A roller guide for a moving bar must be set to height on its post. This part joins the two.

Depths count down from the bar line:
- Guide frame: its bottom plate, 72 mm across the bar and 32 mm along it, has its underside at 68 mm. The part is welded under its middle.
- Post: a flat face 60 mm wide, square to the bar. The post's top is at 125 mm. Two M10 bolts stand out of it at 145 and 185 mm, on its centre line, with 20 mm washers.
- A table rail stands 22 mm from the post's face, at 170 to 205 mm. Part, washer (2 mm) and bolt head (6.4 mm) must fit in front of it.

The guide must go up by at least 30 mm and down by at least 15 mm. A jammed bar pushes the guide along the bar line with 500 N, at any height setting. Two are needed a year, indoors and painted.

The push bends the part about its thin side, which makes thickness the main choice. A flat S235 plate, laser-cut, 40 mm wide and 172 mm long, is enough otherwise.

One long slot, 11 mm wide, takes both bolts. Its end centres lie 125 and 222 mm below the bar line, so the guide can go up by 37 mm and down by 20 mm. The slot leaves 29 mm of width at the upper bolt.

With the guide fully raised the lever there is 145 + 37 = 182 mm, and the moment 91 N m. At 10 mm thick the section modulus is 29 × 10² / 6 = 483 mm³, so the stress is 188 MPa, under the 235 MPa yield. An 8 mm plate would reach 294 MPa and bend for good.

With washer and bolt head the stack is 18.4 mm, which clears the table rail. The upper edge is cut square for the weld.

CAD program (build123d, mm):

```python
"""Guide stem. y is the height above the floor; the bar line lies at y = PASS_Z."""

from build123d import *

PASS_Z = 1050
POST_TOP = 925
CLEAR = {3: 3.4, 4: 4.5, 5: 5.5, 6: 6.6, 8: 9, 10: 11, 12: 13, 16: 17}  # clearance holes
STEM_W, STEM_T, STEM_Z0 = 40, 10, 810
GUIDE_Z0 = -68
CUT = Mode.SUBTRACT
PZ = (0, 0, 1)


def outline(points):
    """A closed sketch; a third number rounds that corner."""
    with BuildSketch() as shape:
        with BuildLine():
            Polyline([p[:2] for p in points], close=True)
        make_face()
        for x, y, r in [p for p in points if len(p) == 3]:
            fillet(shape.vertices().sort_by_distance((x, y, 0))[0], r)
    return shape.sketch


def panel(x0, x1, y0, y1, r=2):
    return outline([(x, y, r) if r else (x, y) for x, y in ((x0, y0), (x1, y0), (x1, y1), (x0, y1))])


def slot(x, y0, y1, width):
    """A slot along y between two centres."""
    with BuildSketch() as shape:
        with Locations((x, (y0 + y1) / 2)):
            SlotCenterToCenter(y1 - y0, width, rotation=90)
    return shape.sketch


shape = panel(-STEM_W / 2, STEM_W / 2, STEM_Z0, PASS_Z + GUIDE_Z0, 0)
thick = STEM_T
holes = ()
windows = [slot(0, STEM_Z0 + 18, POST_TOP, CLEAR[10])]

with BuildPart() as piece:
    with BuildSketch():
        add(shape)
        for window in windows:
            add(window, mode=CUT)
        for d, centres in holes:
            with Locations(*centres):
                Circle(d / 2, mode=CUT)
    extrude(amount=thick, dir=PZ)

result = piece.part
```
